Needed: 300 a year of the left wall of a light-tight chamber, which also carries one slide of a drawer and a lamp. From its lower front corner, the sheet that forms floor, back and roof encloses 367 mm of depth and 570 of height. That sheet has 2.4 mm outside bends at every corner but the lower front one. The slide is held by M4 screws from inside, 57 mm up, 76 and 308 mm back. The lamp stands on M3 posts 260 mm up, 93 and 279 mm back. The drawer runs 13.3 mm from the inner face, and the slide wants 12.7 to 13.5 mm between painted faces, so nothing else may stand proud there. Outside there is 24 mm of room. With 20 N on a corner of the open drawer's window, the front slide screw carries 71 N down and the rear one 32 N up.

The wall is a flat closure, so it stays a plain laser-cut blank with no bends, in 1.2 mm steel that welds to its neighbours and is coated matt black with them.

Its outline is 367 x 570 mm. Three corners have a radius of 2.4 mm, to follow the bends of the sheet that it closes. The lower front corner is square, because there is no bend there, and a radius would leave a hole for light.

The 1.2 mm sheet is too thin to tap. Two 5.4 mm holes take pressed-in M4 nuts for the slide, and two 4.2 mm holes take M3 posts for the lamp. The nuts go in from outside, where there is room, so the inner face stays flat under the slide. Two coats of 0.07 mm take the drawer's gap from 13.3 to 13.16 mm, inside the slide's range. The 71 N on the front screw reaches the sheet through the nut's shank, 5.4 mm across and 0.9 mm long, and is only 71 / (5.4 x 0.9) = 15 MPa of bearing.

CAD program (CadQuery, mm):

```python
"""Darkroom side. Its lower front corner is at y = 6, z = 20; y runs back and z up. The outer face is x = 0."""

import cadquery as cq

T, PLATE = 1.2, 3  # the two sheet thicknesses; each is bent at an inside radius of one thickness
M3_CLINCH = 4.2
M4_CLINCH = 5.4
FOOT_H = 12
BASE_T = 8
DECK = FOOT_H + BASE_T
DRAWER_L = 324
HOME = 30
SLIDE_L = 300
SLIDE_Z = 77
SLIDE_HOLES = (28, 260)
SLIDE_Y = DRAWER_L - SLIDE_L
DARK_FRONT = 2 * PLATE
DARK_BACK = 373
ROOF = 590
AXIS_Y = HOME + DRAWER_L / 2
LED_Z = 280
LED_PITCH = 186
LED_SCREWS = [(AXIS_Y + s * LED_PITCH / 2, LED_Z) for s in (-1, 1)]
RAIL_SCREWS = [(HOME + SLIDE_Y + y, SLIDE_Z) for y in SLIDE_HOLES]


def circles(d, points):
    return cq.Workplane("YZ").pushPoints(points).circle(d / 2).extrude(T)


result = (
    cq.Workplane("YZ", origin=(0, DARK_FRONT, DECK))
    .rect(DARK_BACK - DARK_FRONT, ROOF - DECK, centered=False)
    .extrude(T)
    .edges("|X")
    .edges(">Y or >Z")
    .fillet(2 * T)
    .cut(circles(M4_CLINCH, RAIL_SCREWS))
    .cut(circles(M3_CLINCH, LED_SCREWS))
)
```
